The torch of our welding robot is held by a spring, so that it yields in a collision. This ring is its seat, and must bring it back to exactly one position.

Heights run from the housing's inner shoulder, back toward the spring. The housing has a 62 mm bore, 20 mm long, up to that shoulder. The torch holder carries three radial pins, 6 mm thick, 120° apart, reaching out to R30.5, with their axes at height 6.5. A 280 N spring pushes the pins toward the shoulder.

In a knock the holder tips by 10° or moves back by 8 mm, and must find its way home. It tips about its flange, 56 mm across, whose front is at height 10; that flange should land on the ring after 0.1 mm. In front of the flange the holder is 46 mm thick.

The housing is aluminium, and can't stand a hard press fit. 1,200 a year.

Three pins in three radial vees can rest in only one place, and without play. The ring is turned from tempered 42CrMo4, with outside, bore and land in one chucking. Slots and vees are milled in one set-up, so that their angles agree.

Each 90° vee carries 280 / 3 = 93 N, or 66 N on each flank. Its root lies 2.3 mm from the shoulder end. Behind it a slot, 6.4 mm wide, runs to the open end at 20 mm. After 8 mm of travel the pin's axis is at 14.5 mm, still inside the slot, which leads it home. The 0.4 mm of play lets the pins skew as the torch tips.

The land is at height 9.9, so the flange meets it after 0.1 mm. The bore is 57.2 mm round the flange and 51 mm in front. The outside is 61.95 mm, a slip fit held by retaining compound, since slots this deep would let a pressed ring give way.

CAD program (CadQuery, mm):

```python
"""Seat ring. z runs toward the torch, with the housing's shoulder at z = 57 and the ring's open end at z = 37: a height in the brief is 57 - z."""

import math
import cadquery as cq

LAND = 47
CEILING = 57
RIM = 56
RING_MOUTH, RING_BORE, RING_LAND = 37, RIM + 1.2, LAND + 0.1
KEY_PIN = (6, 16)
KEY_LEVEL = LAND + 3.5
KEY_TURNS = (90, 210, 330)

# slid in with retaining compound, and greased inside
ring = (
    cq.Workplane("XY", origin=(0, 0, RING_MOUTH))
    .circle(61.95 / 2)
    .circle(51 / 2)
    .extrude(CEILING - RING_MOUTH)
)
ring = ring.cut(
    cq.Workplane("XY", origin=(0, 0, RING_MOUTH))
    .circle(RING_BORE / 2)
    .extrude(RING_LAND - RING_MOUTH)
)

# the chamfer on its square edges, but not in the corner between bore and land
ring = (
    ring.edges("%CIRCLE")
    .filter(lambda e: abs(e.radius() - RING_BORE / 2) > 0.01 or e.Center().z < RING_LAND - 0.01)
    .chamfer(0.3)
)

# a straight slot for each key pin, with a groove of 90 degrees in its floor
width = KEY_PIN[0] + 0.4  # the pins can skew as the torch tips
floor = KEY_LEVEL + 1.5
root = KEY_LEVEL + KEY_PIN[0] / math.sqrt(2)
deep = root - floor
key_slot = (
    cq.Workplane("YZ", origin=(21, 0, 0))
    .polyline([
        (-width / 2, RING_MOUTH),
        (-width / 2, floor),
        (-deep, floor),
        (0, root),
        (deep, floor),
        (width / 2, floor),
        (width / 2, RING_MOUTH),
    ])
    .close()
    .extrude(32 - 21)
)
for turn in KEY_TURNS:
    ring = ring.cut(key_slot.rotate((0, 0, 0), (0, 0, 1), turn))

result = ring
```
